A robot's underside is closed by removable panels of 3 mm plastic. This piece holds one panel corner to the fixed skin above it, and 600 are needed a year.

- Datum: the M5 screw's axis where it meets the panel's inner face. The panel slopes up at about 40° here.
- The fixed skin's lower edge is 21 mm up the slope from the screw. Its inner face lies about 3 mm farther out there than the plane of the panel's inner face. Beyond it the skin's inner face carries on, somewhat steeper and curved in both directions.
- The piece stays on the skin when the panel comes off. The skin must show no screw outside.
- The panel is taken off for service, so the M5 thread must last.
- The panel's inner face is slightly hollow at the screw.
- Load: a 10 N push on the panel, and vibration.

One face must follow a skin curved both ways, and the other must meet a panel at a slightly different angle. Printing in PA12 gives both without a tool, and 600 small pieces nest well in a powder bed.

The piece is a wedge, bonded inside the skin. Its glued end is 32 mm wide and reaches from the skin's edge to 46 mm from the screw, about 25 mm of bond. Toward the screw it narrows to a tongue that reaches over the edge.

The tongue is 7 mm thick and carries a 2 mm boss, which makes 9 mm. A 6 mm hole there takes an M5 insert 8 mm long, because a thread cut in nylon would wear. The boss is only 10 mm across at its face and stands 0.15 mm off the panel: a wide flat face would rest on its rim in the hollow panel. The tongue itself stays clear of the panel, so the corner is held at one defined spot.

The model, in CadQuery:

```python
"""Near cleat: it joins the panel (belly) to the fixed skin (lobe) at the skin's lower edge (hem).

The origin is on the screw's axis at the boss's face, 0.15 mm inside the panel's inner face; x runs up the slope, z square to the panel into the robot.
"""

import math
import cadquery as cq

LOBE_ROWS = [(-520, 218, 100), (-440, 273, 129), (-270, 334, 154), (-40, 361, 171), (200, 377, 160), (380, 357, 141), (450, 329, 134)]
CROWN_X, WAIST_Z, WALL, BOND = 63, 12, 3, 0.2
HEM_Z = -52
LONG_EDGE, SHORT_EDGE = (-1138, -444, 1383), (1012, -980, 1547)  # arcs in plan: centre and radius
BELLY_ROWS = [(-44, 1.028), (-52, 0.998), (-68, 0.94), (-84, 0.872), (-97, 0.8), (-105, 0.73), (-108, 0.66)]  # z and share of the hem's outline
BELLY_Z = BELLY_ROWS[-1][0]
CLEATS, CLEAT_BOSS, CLEAT_LIFT, CLEAT_HEM, CLEAT_REACH, CLEAT_WIDTH, CLEAT_T = ((324, 200), (296, -200)), 14, 0.15, 21, 46, 32, 9  # the flat boss stands so far off the hollow panel


def polar(r, angle):
    return r * math.cos(math.radians(angle)), r * math.sin(math.radians(angle))


def turned(point, angle):
    x, y = polar(math.hypot(*point[:2]), math.degrees(math.atan2(point[1], point[0])) + angle)
    return (x, y, *point[2:])


def thrice(points):
    return [turned(p, a) for a in (0, 120, 240) for p in points]


def span(a, b, steps):
    return [a + (b - a) * k / steps for k in range(steps + 1)]


def solve(f, a, b):
    """Where f changes its sign between a and b."""
    low = f(a) > 0
    for _ in range(26):
        m = (a + b) / 2
        a, b = (m, b) if (f(m) > 0) == low else (a, m)
    return m


ROW_SCALES = [1 / math.prod(a[0] - b[0] for b in LOBE_ROWS if b is not a) for a in LOBE_ROWS]


def lobe_row(y):
    """Half width and half height of a lobe's section, on one smooth curve through the rows."""
    gaps = [y - row[0] or 1e-9 for row in LOBE_ROWS]
    shares = [math.prod(gaps) / gap * scale for gap, scale in zip(gaps, ROW_SCALES)]
    return sum(s * row[1] for s, row in zip(shares, LOBE_ROWS)) - CROWN_X, sum(s * row[2] for s, row in zip(shares, LOBE_ROWS)) - WAIST_Z


def skin(y, angle, depth=0):
    """A point of the section at y, so far above the waist, and so deep under the outside."""
    def outside(y, t):
        wide, high = lobe_row(y)
        return cq.Vector(CROWN_X + wide * math.cos(t), y, WAIST_Z + high * math.sin(t))
    t = math.radians(angle)
    p = outside(y, t)
    n = (outside(y + 0.01, t) - p).cross(outside(y, t + 1e-4) - p).normalized()
    return p - cq.Vector(n.x, 0, n.z) * (depth / (1 - n.y ** 2))


def under_lobe(x, y, z):
    """How far a point lies inside the lobe's wall and its bond line."""
    def level(x, y, z):
        wide, high = lobe_row(y)
        return math.hypot(max(x - CROWN_X, -30) / wide, (z - WAIST_Z) / high)
    f = level(x, y, z)
    return (1 - f) / max(math.hypot(level(x + 0.1, y, z) - f, level(x, y + 0.1, z) - f, level(x, y, z + 0.1) - f) * 10, 1e-6) - WALL - BOND


def beyond(point, arc):
    return math.hypot(point.x - arc[0], point.y - arc[1]) - arc[2]


def hem(y):
    return skin(y, solve(lambda t: skin(y, t, WALL).z - HEM_Z, -70, 0), WALL)


def hem_ends():
    """Where the hem meets the long edge and the short edge, on the inside of the wall."""
    tip = lambda t: skin(solve(lambda y: beyond(skin(y, t, WALL), LONG_EDGE), -520, -330), t, WALL)
    short = lambda t: skin(solve(lambda y: beyond(skin(y, t, WALL), SHORT_EDGE), 200, 450), t, WALL)
    tip_end, short_end = solve(lambda t: tip(t).z - HEM_Z, -38, 0), solve(lambda t: short(t).z - HEM_Z, -50, 0)
    return tip(tip_end), short(short_end)


def curve(points):
    return cq.Edge.makeSpline(points, parameters=list(range(len(points))))


def wall_section(outer, inner):
    return cq.Wire.assembleEdges([curve(outer), cq.Edge.makeLine(outer[-1], inner[-1]), curve(inner), cq.Edge.makeLine(inner[0], outer[0])])


def belly_body(lift):
    """The dish of the belly; lifted by a wall, the room in it."""
    start, end = hem_ends()
    corner = (end + cq.Vector(turned(start.toTuple(), 120))) * 0.5
    rim = thrice([(p.x, p.y) for p in (*(hem(y) for y in (-385, -300, -170, 0, 170, 290, 362)), corner)])
    rim = [cq.Vector(*p) for p in rim]
    line = cq.Edge.makeSpline(rim, periodic=True)
    # the spline's parameter at each point is the sum of the chords before it
    chords = [(b - a).Length for a, b in zip(rim, rim[1:])]
    outward = [line.tangentAt(sum(chords[:i]), mode="parameter").cross(cq.Vector(0, 0, 1)) for i in range(len(rim))]
    rows = []
    for k, (z, share) in enumerate(BELLY_ROWS):
        a, b = BELLY_ROWS[max(k - 1, 0)], BELLY_ROWS[min(k + 1, len(BELLY_ROWS) - 1)]
        inset = [lift * math.tan(math.atan((a[0] - b[0]) / (a[1] - b[1]) / p.dot(n)) / 2) for p, n in zip(rim, outward)]
        points = [p * share - n * d + cq.Vector(0, 0, z + lift) for p, n, d in zip(rim, outward, inset)]
        rows.append(cq.Wire.assembleEdges([cq.Edge.makeSpline(points, periodic=True)]))
    return cq.Solid.makeLoft(rows)


def cleat_seat(k):
    """Where a cleat lies on the belly's inside: z into the shell, x up the slope toward the hem."""
    room = belly_body(WALL)
    upright = cq.Edge.makeLine(cq.Vector(*CLEATS[k], BELLY_Z), cq.Vector(*CLEATS[k], HEM_Z))
    point = min((v.Center() for v in upright.intersect(room).Vertices()), key=lambda p: p.z)
    outward = cq.Workplane(obj=room).faces("not %PLANE").val().normalAt(point)
    return cq.Plane(origin=point - outward * CLEAT_LIFT, xDir=cq.Vector(0, 0, 1) - outward * outward.z, normal=outward * -1)


k = 0

seat, r = cleat_seat(k), CLEAT_BOSS / 2 + 2
height = lambda u, v: solve(lambda w: under_lobe(*seat.toWorldCoords((u, v, w)).toTuple()), -30, 40)
lobe = [wall_section(*([cq.Vector(u, v, height(u, v) - sink) for u in span(r, CLEAT_REACH + 2, 5)] for sink in (0, 30))) for v in span(-CLEAT_WIDTH / 2 - 2, CLEAT_WIDTH / 2 + 2, 4)]

below_plate = (
    cq.Workplane("XY")
    .box(CLEAT_REACH, CLEAT_WIDTH, 2 * CLEAT_T, centered=(False, True, False))
    .translate((CLEAT_HEM - CLEAT_REACH, 0, 2 - 2 * CLEAT_T))
)

cleat = (
    cq.Workplane("XY")
    .polyline([(-r, -r), (2 * r, -CLEAT_WIDTH / 2), (CLEAT_REACH, -CLEAT_WIDTH / 2), (CLEAT_REACH, CLEAT_WIDTH / 2), (2 * r, CLEAT_WIDTH / 2), (-r, r)])
    .close()
    .extrude(CLEAT_T, both=True)
    .edges("|Z")
    .fillet(5)
    .cut(below_plate)
    .cut(cq.Workplane(obj=cq.Solid.makeLoft(lobe)))
    .union(cq.Workplane(obj=cq.Solid.makeCone(CLEAT_BOSS / 2 - 2, CLEAT_BOSS / 2, 2)))
    .cut(cq.Workplane("XY").circle(6 / 2).extrude(CLEAT_T))
)

result = cleat
```
